Service staff take this part off to reach a servo motor's encoder; the rest of the time it keeps dust and water jets out (IP65).

It closes a round chamber with a 64 mm H8 bore, 5 mm deep. Four M3 threads lie on a 71 mm circle, at 45 degrees to the vertical, in lugs of 3.3 mm radius on a 69 mm drum. The encoder is 36 mm across and stands 8 mm out of the chamber, measured from the joint face. The motor's length leaves 13 mm behind that face.

There is no working load beyond knocks and handling. The seal will stick after years in service, so allow for getting it off without damage to the joint. We build 20,000 a year.

The cover must seal, clear the encoder and come off again. Die-cast A380 gives a stiff joint face and matches the thermal growth of an aluminium chamber. Only the register and the joint face need turning.

A 60 mm cap stands on a 3.5 mm rim with four lugs. It is 13 mm high with a 2.2 mm end wall, so its inside lies 10.8 mm behind the joint and clears the encoder by 2.8 mm.

The spigot is 63.9 mm across, 0.1 mm under the bore. Its groove leaves 1.2 mm for a 1.5 mm O-ring, a squeeze of 20%. The seal works radially, so the screws only hold the cover down.

Two notches in the rim, 6 mm wide and 1.5 mm deep, take a blade. They lie outside the seal, so a slip there does not scratch a sealing surface. Notches and screw holes are cored in the die.

The part in CadQuery (millimetres):

```python
"""Encoder cover."""

import math
import cadquery as cq

BOSS_DRAFT = 3
DRUM_D = 70
LUG_PCD, LUG_R, LUG_BLEND = 71, 3.8, 4
LID_PLAY = 0.1
GROOVE_W = 2.1
GROOVE_DEEP = 1.2
LID_REGISTER_D, LID_REGISTER_L = 64, 4.5
COVER_H, RIM_T = 13, 3.5
CAP_D, CAP_R, CAP_BLEND, CAP_WALL, CAP_DRAFT = 60, 4, 0.6, 2.2, 2
PRY_W, PRY_DEEP, PRY_R = 6, 1.5, 32.9  # notches for a blade at the top and bottom of the rim
CLEAR = {2.5: 2.9, 3: 3.4, 4: 4.5}


def slope(degrees):
    return math.tan(math.radians(degrees))


def polar(radius, degrees):
    return radius * math.cos(math.radians(degrees)), radius * math.sin(math.radians(degrees))


LUG_HOLES = [polar(LUG_PCD / 2, 45 + 90 * k) for k in range(4)]


def facing_rear(z):
    return cq.Workplane(cq.Plane((0, 0, z), (1, 0, 0), (0, 0, -1)))


def drum_section(workplane, inset=0):
    """A circle with four blended screw lugs."""
    drum, lug, blend, pitch = DRUM_D / 2 - inset, LUG_R - inset, LUG_BLEND + inset, LUG_PCD / 2
    spread = math.degrees(math.acos(((drum + blend) ** 2 + pitch**2 - (lug + blend) ** 2) / (2 * (drum + blend) * pitch)))
    section = workplane.moveTo(*polar(drum, 45 - spread))
    for angle in range(45, 360, 90):
        centre = cq.Vector(*polar(pitch, angle))
        before, after = (
            centre + (cq.Vector(*polar(drum + blend, angle + side * spread)) - centre) * (lug / (lug + blend))
            for side in (-1, 1)
        )
        section = (
            section.radiusArc(before, blend)
            .threePointArc(polar(pitch + lug, angle), after)
            .radiusArc(polar(drum, angle + spread), blend)
            .threePointArc(polar(drum, angle + 45), polar(drum, angle + 90 - spread))
        )
    return section.close()


def spigot_outline(register_d, length, play):
    """A register's spigot with its O-ring groove and lead-in, as (radius, z) from the joint face"""
    r, floor = (register_d - play) / 2, register_d / 2 - GROOVE_DEEP
    near, far = (length - GROOVE_W) / 2, (length + GROOVE_W) / 2
    return [(r, 0), (r, near), (floor, near), (floor, far), (r, far), (r, length - 0.3), (r - 0.3, length)]


def cover_body():
    """The outside of the encoder cover: a cap on a rim with four lugs."""
    rim = drum_section(facing_rear(0), 0.5).extrude(RIM_T, taper=CAP_DRAFT)
    cap = (
        facing_rear(-RIM_T)
        .circle(CAP_D / 2)
        .extrude(COVER_H - RIM_T, taper=CAP_DRAFT)
        .faces("<Z")
        .edges()
        .fillet(CAP_R)
    )
    return rim.union(cap).edges(cq.selectors.NearestToPointSelector((0, 0, -RIM_T))).fillet(CAP_BLEND)


def cover_room(reach):
    """The inside of the cap, up to z = reach"""
    floor = CAP_WALL - COVER_H
    r = CAP_D / 2 - CAP_WALL + (floor + RIM_T) * slope(CAP_DRAFT)
    return (
        cq.Workplane("XY", origin=(0, 0, floor))
        .circle(r)
        .extrude(reach - floor, taper=-BOSS_DRAFT)
        .faces("<Z")
        .edges()
        .fillet(CAP_R - CAP_WALL)
    )


def pry_notches(reach):
    """In the rim's joint face, outside the seal, up to z = reach"""
    notch = cq.Sketch().rect(PRY_W, PRY_W).vertices().fillet(0.8)
    return (
        cq.Workplane("XY", origin=(0, 0, -PRY_DEEP))
        .pushPoints([(0, PRY_R + PRY_W / 2), (0, -PRY_R - PRY_W / 2)])
        .placeSketch(notch)
        .extrude(PRY_DEEP + reach, taper=-BOSS_DRAFT)
    )


spigot = (
    cq.Workplane("XZ")
    .polyline([(0, 0), *spigot_outline(LID_REGISTER_D, LID_REGISTER_L, LID_PLAY), (0, LID_REGISTER_L)])
    .close()
    .revolve(360, (0, 0), (0, 1))
)

cover = (
    cover_body()
    .union(spigot)
    .cut(cover_room(LID_REGISTER_L))
    .cut(pry_notches(1))
    .copyWorkplane(cq.Workplane("XY"))
    .pushPoints(LUG_HOLES)
    .hole(CLEAR[3], RIM_T)
)

result = cover
```
